- A bar that stands out from a robot cell at floor level. A pallet's 1,000 mm side comes to rest against it, and it also steadies the cell as an outrigger.
- Datum: outer face of the screwed flange that carries it, on the bar's axis, 78 mm above the floor.
- The pallet's side lies 40 mm beside the axis and runs from 18 to 1,018 mm out.
- A levelling foot with an M16 stud stands under it, 815 mm out. The stud screws into a nut that is welded inside, on the bottom wall.
- A photo eye of 12 mm diameter, with nuts 18 mm across flats, sits inside and looks square at the pallet, 45 mm out. A 3 mm tab holds it, welded inside against the wall on the pallet's side. It must be reachable for setting, and its lead comes through the flange.
- Loads: 2 kN sideways at the free end, and 2.5 kN upward at the foot, possibly together.
- Stay below 140 mm height, under overhanging cartons.
- 80 a year.

Two bending loads at right angles, a hidden sensor and its lead all point to a square hollow section. An 80 x 80 x 4 mm S235 tube puts its side exactly on the pallet line and its top at 118 mm.

It is sawn to 868 mm, which supports most of the pallet's side and leaves 53 mm beyond the foot.

The weakest section is at the eye, where a 25 mm hole goes through both side walls. There the side push gives 2,000 x 823 / 20,500 = 80 MPa and the foot 2,500 x 770 / 27,800 = 69 MPa. Together that is about 150, below the 235 yield. One of these holes is the eye's window; the other gives access for setting it, and 25 mm passes the 18 mm nuts.

The foot's stud enters by an 18 mm hole in the bottom wall only, so the top stays closed. All holes are drilled in a jig before welding and powder coating.

CAD program (CadQuery, mm):

```python
"""Pallet stop. The origin is the brief's datum; Z runs out along the bar, and Y points up."""

import cadquery as cq

CLEAR = {3: 3.4, 4: 4.5, 5: 5.5, 6: 6.6, 8: 9, 10: 11, 12: 13.5, 16: 18}


def box_tube(w, h, wall, length):
    """Welded rectangular tube along Z from 0, EN 10219."""
    bore = cq.Workplane("XY").rect(w - 2 * wall, h - 2 * wall).extrude(length).edges("|Z").fillet(wall)
    return cq.Workplane("XY").rect(w, h).extrude(length).edges("|Z").fillet(2 * wall).cut(bore)


TUBE = 80
TUBE_WALL = 4
FRAME_HALF = 300
WING_HALF = 483
FOOT_M = 16
STOP_END = 1333
STOP_FOOT_Y = 1280
ROOT_L = 130
STOP_PAD_T = 20
STOP_FLANGE_T = 15
STOP_PAD_Y = FRAME_HALF + ROOT_L
STOP_Y = STOP_PAD_Y + STOP_PAD_T + STOP_FLANGE_T
PALLET_EYE_Y, PALLET_EYE_HOLE = WING_HALF + 27, 25

foot_hole = (
    cq.Workplane("XZ", origin=(0, -TUBE / 2, STOP_FOOT_Y - STOP_Y))
    .circle(CLEAR[FOOT_M] / 2)
    .extrude(-TUBE_WALL)
)
pallet_eye = (
    cq.Workplane("YZ", origin=(TUBE / 2, 0, PALLET_EYE_Y - STOP_Y))
    .circle(PALLET_EYE_HOLE / 2)
    .extrude(-TUBE)
)

tube = box_tube(TUBE, TUBE, TUBE_WALL, STOP_END - STOP_Y).cut(foot_hole).cut(pallet_eye)

result = tube
```
